On top of a robot's cast aluminium torso are pairs of M8 threads, 36 mm apart and 14 mm deep, for lifting eyes. Once the robot stands in place the eyes come off, and two M8 × 12 socket screws, with heads 13 mm across, close the threads. This part lies under both heads, so that they don't dig into the soft flat face each time the eyes go on and off. It carries no load beyond the screws' own clamping, lives indoors and stays in plain view. We need 80 a year.

Spreading two screw heads over soft aluminium takes no more than a small steel strip. It is 58 × 22 mm, with two 9 mm holes 36 mm apart. That leaves 11 mm from each hole's centre to the end and to both sides, so an even rim of 4.5 mm shows round the 13 mm heads.

At 3 mm it spreads the clamping under each head from 13 to about 16 mm across, which roughly halves the pressure on the aluminium. It also leaves 9 mm of each 12 mm screw in the thread, within its 14 mm depth. Joining both screws on one strip means it can't turn as they are tightened.

The ends have 10 mm corners, since people reach over this surface. It is laser-cut from S235 sheet, deburred and painted. The laser cuts outline and holes together, so no machining is left.

CAD program (build123d, mm):

```python
"""Top pad."""

import math
from collections import namedtuple
from build123d import *

Z = Vector(0, 0, 1)
Thread = namedtuple("Thread", "pitch clear head key")
PLATE_BREAK = 0.5  # chamfer round the faces listed as broken; this pad has none
THREADS = {2.5: Thread(0.45, 2.9, 4.5, 2), 3: Thread(0.5, 3.4, 5.5, 2.5), 4: Thread(0.7, 4.5, 7, 3), 5: Thread(0.8, 5.5, 8.5, 4),
           6: Thread(1, 6.6, 10, 5), 8: Thread(1.25, 9, 13, 6), 10: Thread(1.5, 11, 16, 8), 12: Thread(1.75, 13.5, 18, 10),
           20: Thread(1.5, 20.5, 30, 10)}
PIN_SLOT = 1
SHEET_T = 3
TOP_BOLTS = (150, 186)
TOP_PAD = (58, 22)


def lift(at, z):
    return at * Pos(0, 0, z)


def point(at, *local):
    return (at * Pos(*local)).position


def way(at, local=Z):
    return point(at, *local) - at.position


def corners(x, y):
    return [(x, y), (-x, y), (-x, -y), (x, -y)]


HERE = Location()


def spun(outline, at=HERE):
    """The solid of revolution of a closed outline of (radius, z)."""
    return Solid.revolve(Face(Wire.make_polygon([(r, 0, z) for r, z in outline])), 360, Axis.Z).moved(at * Rot(0, 0, 37))


def prism(outline, z0, z1, at=HERE):
    wire = outline if isinstance(outline, Wire) else Wire.make_polygon(outline)
    return Solid.extrude(Face(wire), Z * (z1 - z0)).moved(lift(at, z0))


def hull(circles, inset=0):
    """The outline that wraps circles (x, y, r), listed anticlockwise."""
    normals = [math.atan2(b[1] - a[1], b[0] - a[0]) - math.acos((a[2] - b[2]) / math.dist(a[:2], b[:2]))
               for a, b in zip(circles, (*circles[1:], circles[0]))]
    arcs = []
    for (x, y, r), start, end in zip(circles, (normals[-1], *normals), normals):
        turns = [start + f * ((end - start) % math.tau) for f in (0, 0.5, 1)]
        arcs.append([(x + (r - inset) * math.cos(t), y + (r - inset) * math.sin(t)) for t in turns])
    return Wire([e for a, b in zip(arcs, (*arcs[1:], arcs[0])) for e in (Edge.make_three_point_arc(*a), Edge.make_line(a[2], b[0]))])


def slot_outline(width):
    return hull([(side * PIN_SLOT / 2, 0, width / 2) for side in (1, -1)])


def pilot_hole(cut):
    """Diameter and full-diameter depth of the drill that goes before a tap or reamer."""
    if cut.kind == "tap":
        pitch = THREADS[cut.d].pitch
        return round(cut.d - pitch, 2), cut.depth + (3.6 if cut.more else 2) * pitch
    return cut.d - 0.2, cut.depth + (2 if cut.more else 1)


def full_depth(cut):
    """How far a tap or reamer goes: past the far side of a through hole."""
    return cut.depth + cut.more * (2 * THREADS[cut.d].pitch if cut.kind == "tap" else 1.2)


def cutter(cut):
    kind, at, d, depth, more = cut
    if kind == "face" and isinstance(d, tuple):
        return prism([(d[0], d[1]), (d[2], d[1]), (d[2], d[3]), (d[0], d[3])], 0, depth, at)
    if kind == "slot":
        return prism(slot_outline(d), -depth, 0.1, at)
    r = d / 2
    if kind == "ring":
        return spun([(more / 2, 0), (r, 0), (r, depth), (more / 2, depth)], at)
    if kind == "face":
        outline = [(r, depth), (r, 0)]
    elif kind == "back":
        outline = [(r, 0), (r, -depth)]
    elif kind == "bore" and more[1]:
        outline = [(r + more[1] + 0.1, 0.1), (r, -more[1]), (r, -depth)]
    elif kind in ("tap", "ream"):
        core, deep = pilot_hole(cut)
        full = full_depth(cut)
        return spun([(0, 0.1), (r, 0.1), (r, -full), (core / 2, -full), (core / 2, -deep), (0, -deep - 0.18 * core)], at)
    else:
        outline = [(r, 0.1), (r, -depth - (0.3 if kind == "drill" else 0))]
    return spun([(0, outline[0][1]), *outline, (0, outline[-1][1])], at)


def machine(cuts):
    add([cutter(cut) for cut in cuts], mode=Mode.SUBTRACT)


Flat = namedtuple("Flat", "outline corner thick holes windows cuts broken", defaults=((), (), (), ()))


def flat_sketch(f):
    with BuildSketch() as sketch:
        Polygon(*f.outline, align=None)
        fillet(sketch.vertices(), f.corner)
        for x, y, d in f.holes:
            with Locations((x, y)):
                Circle(d / 2, mode=Mode.SUBTRACT)
        for x, y, w, h, r in f.windows:
            with Locations((x, y)):
                RectangleRounded(w, h, r, mode=Mode.SUBTRACT)
    return sketch.sketch


def faces_at(shape, at):
    """The flat faces that lie on z = 0 of a place, and look along its z."""
    return [face for face in shape.faces().filter_by(GeomType.PLANE)
            if face.normal_at().dot(way(at)) > 0.9999 and abs((face.center() - at.position).dot(way(at))) < 0.01]


def oblong(w, h):
    return corners(w / 2, h / 2)


def clear_holes(places, bolt):
    return [(x, y, THREADS[bolt].clear) for x, y in places]


TOP_PAD_X = sum(TOP_BOLTS) / 2
TOP_PAD_FLAT = Flat(oblong(*TOP_PAD), 10, SHEET_T, clear_holes([(x - TOP_PAD_X, 0) for x in TOP_BOLTS], 8))
f = TOP_PAD_FLAT

with BuildPart() as plate:
    extrude(flat_sketch(f), amount=f.thick, dir=Z)
    if f.cuts:
        machine(f.cuts)
    for at in f.broken:
        chamfer(faces_at(plate.part, at)[0].outer_wire().edges(), PLATE_BREAK)

result = plate.part
```
